- Beam of a belt-driven linear axis. Heights are from its base, widths from its centre plane.
- Two guide rails, 23 wide and 634 long, feet at 61, centred at ±72.5. They must lie parallel. Each carries two 59 mm blocks.
- Rail screws pull on steel strips 20 × 10, tops 6.5 below the rail feet.
- Belt, 50 wide: upper span between 68.5 and 74.1, lower span between 4.9 and 10.5. Clamps as wide as the belt hang down to 60.2.
- A pulley housing on each end, faces 636 apart: M8 screws at 8.5 high, ±44 and ±101, reaching 20 in; 6 mm pins at 51 high, ±90, reaching 12 in.
- Size 8 slot nuts below at ±70; size 6 foot clamps at 26 and switch T-slots at 48.4 on both sides.
- Load: 13,000 N sideways or vertical.
- IP40 round the upper belt. 800 a year.

Everything but the ends runs straight through, so I extrude it in 6063-T6. The T-slots, the strip slots and the 66 mm wide return chamber come with the die, and further chambers save weight, leaving a 5 mm web under each rail.

An extrusion is not true enough for ball rails. The two channels are milled together, 23.02 mm wide, with lips 2.5 mm thick and 2.5 mm high on both sides. Sideways, each rail passes on 6,500 N over two blocks, or 55 N/mm. Acting 1.35 mm up the lip, that bends it to about 70 MPa, against some 170 MPa at yield.

The belt lies in a 52 mm slot with 1 mm each side, and ridges up to 75 mm stand just above its back. The slot's floor at 54 mm clears the clamps by 6 mm. The end threads are tapped into solid metal beside the chambers, 24 mm deep.

CAD program (CadQuery, mm):

```python
"""Base profile."""

import math
import cadquery as cq

PROFILE_L, PROFILE_W = 636, 220
DECK_Z = 60
RIDGE_Z, RIDGE_EDGE_Z, RIDGE_Y = 75, 71.5, 39.5  # the two ridges beside the belt
CHANNEL_W = 52  # the belt closes this slot
CHANNEL_Z = 54  # floor under the belt clamps
WALL, WEB, TUNNEL_FLOOR = 4, 5, 3
TUNNEL_W, TUNNEL_TOP = 66, 22  # the belt's return chamber
BASE_SLOT_Y = 70
BASE_SLOT = (8.2, 4.5, 20, 12.3)  # T-slot for size 8 slot nuts: mouth, lip, width, depth
SIDE_SLOT_Z = 26
SIDE_SLOT = (6.2, 3, 14, 9.8)  # T-slot for size 6 slot nuts and foot clamps
SENSOR_SLOT_Z, SENSOR_FACE_Y = 48.4, 106
SENSOR_SLOT = (5.4, 1.6, 6.6, 6.5)  # T-slot for type 8 proximity switches
STRIP_SLOT = (7, 6.5, 21, 17)  # holds the nut strip
SEAT_Z, SEAT_PLAY = 61, 0.02  # both rails lie in channels that are milled parallel in one holding
BED_Y, BED_Z = 58, 39.5  # inner wall and underside of the bed round that slot
EDGE_W, EDGE_H = 2.5, 2.5  # the lips of these channels take the side load
RAIL_Y = 72.5
RAIL_W = 23
EDGE_BREAK = 0.5
BOLT_Z = 8.5
INNER_BOLT_Y = 44
OUTER_BOLT_Y = 101
PORT_THREAD, PORT_DRILL = 24, 28  # drilled into solid bosses of the profile, in one jig with the pin holes
PIN_D = 6
PIN_Y = 90
PIN_Z = 51
PIN_HOLE = 12
THREADS = {8: (1.25, 6.8, 9)}
SIDES = (-1, 1)


def both_halves(half):
    """A closed outline from the corners of its right half."""
    return [*half, *[(-a, b) for a, b in reversed(half) if a]]


def bar(corners):
    """A bar over the whole length of the profile from its corners in (y, z)."""
    return cq.Workplane("YZ").polyline(corners).close().extrude(PROFILE_L / 2, both=True)


def drilled(*steps, sink):
    """The room of a stepped hole along +x: steps are (diameter, depth from the mouth), sink the countersink's diameter."""
    top = (sink - steps[0][0]) / 2
    corners = [(0, 0), (0, sink / 2)]
    for d, depth in steps:
        corners += [(top, d / 2), (depth, d / 2)]
        top = depth
    corners.append((top + steps[-1][0] / 2 / math.tan(math.radians(59)), 0))
    return cq.Workplane("XY").polyline(corners).close().revolve(360, (0, 0, 0), (1, 0, 0))


def t_slot(sizes, taper=0):
    """Corners of a T-slot as (across, depth), from one lip round to the other."""
    mouth, lip, width, depth = sizes
    floor = [(width / 2, depth - taper), (width / 2 - taper, depth)] if taper else [(width / 2, depth)]
    half = [(mouth / 2, 0), (mouth / 2, lip), (width / 2, lip), *floor]
    return [*[(-a, b) for a, b in half], *reversed(half)]


side, flank, lip = PROFILE_W / 2, (RAIL_W + SEAT_PLAY) / 2, SEAT_Z + EDGE_H
edge = [(flank, SEAT_Z), (flank, lip - EDGE_BREAK), (flank + EDGE_BREAK, lip), (flank + EDGE_W, lip), (flank + EDGE_W, DECK_Z)]
sensor = [(SENSOR_FACE_Y - b, SENSOR_SLOT_Z + a) for a, b in t_slot(SENSOR_SLOT)]
half = [
    *[(BASE_SLOT_Y + a, b) for a, b in t_slot(BASE_SLOT, 5)],
    (side - 1, 0), (side, 1),
    *[(side - b, SIDE_SLOT_Z + a) for a, b in t_slot(SIDE_SLOT, 4)],
    (side, 43.5), (side - 1.5, sensor[0][1]), *sensor[1:],
    (SENSOR_FACE_Y, 54), (SENSOR_FACE_Y - 3, DECK_Z - 2),
    *[(RAIL_Y + a, z) for a, z in reversed(edge)],
    *[(RAIL_Y - a, SEAT_Z - b) for a, b in t_slot(STRIP_SLOT)],
    *[(RAIL_Y - a, z) for a, z in edge],
    (RIDGE_Y + 4, DECK_Z), (RIDGE_Y, DECK_Z + 4), (RIDGE_Y, RIDGE_EDGE_Z),
    (CHANNEL_W / 2 + EDGE_BREAK, RIDGE_Z), (CHANNEL_W / 2, RIDGE_Z - EDGE_BREAK), (CHANNEL_W / 2, CHANNEL_Z),
]
profile = bar(both_halves(half))

for low, high in ((TUNNEL_FLOOR, TUNNEL_TOP), (TUNNEL_TOP + WALL, CHANNEL_Z - WALL)):
    tunnel = cq.Workplane("XY").box(PROFILE_L, TUNNEL_W, high - low).edges("|X").fillet(3)
    profile = profile.cut(tunnel.translate((0, 0, (low + high) / 2)))

# Chambers on both sides of the web under each rail
web, roof = TUNNEL_W / 2 + WEB, DECK_Z - WALL
inner_chamber = [(web, 16), (48, 16), (51.5, 12), (51.5, WALL), (56, WALL), (56, 9), (63.5, 16.5), (RAIL_Y - WEB / 2, 16.5),
                 (RAIL_Y - WEB / 2, BED_Z), (BED_Y, BED_Z), (BED_Y, roof), (web, roof)]
outer_chamber = [(RAIL_Y + WEB / 2, 18), (84, 9), (84, WALL), (93.5, WALL), (93.5, 14), (96, 18), (96, 31), (101, 36),
                 (side - WALL, 36), (side - WALL, BED_Z), (RAIL_Y + WEB / 2, BED_Z)]
for chamber in (inner_chamber, outer_chamber):
    room = bar(chamber).edges("|X").fillet(1.5)
    profile = profile.cut(room).cut(room.mirror("XZ"))

port = drilled((8, PORT_THREAD), (THREADS[8][1], PORT_DRILL), sink=9)
pin = drilled((PIN_D, PIN_HOLE + 1), sink=PIN_D + 1)
for hole, y, z in ((port, INNER_BOLT_Y, BOLT_Z), (port, OUTER_BOLT_Y, BOLT_Z), (pin, PIN_Y, PIN_Z)):
    for j in SIDES:
        room = hole.translate((-PROFILE_L / 2, j * y, z))
        profile = profile.cut(room).cut(room.mirror("YZ"))

result = profile
```
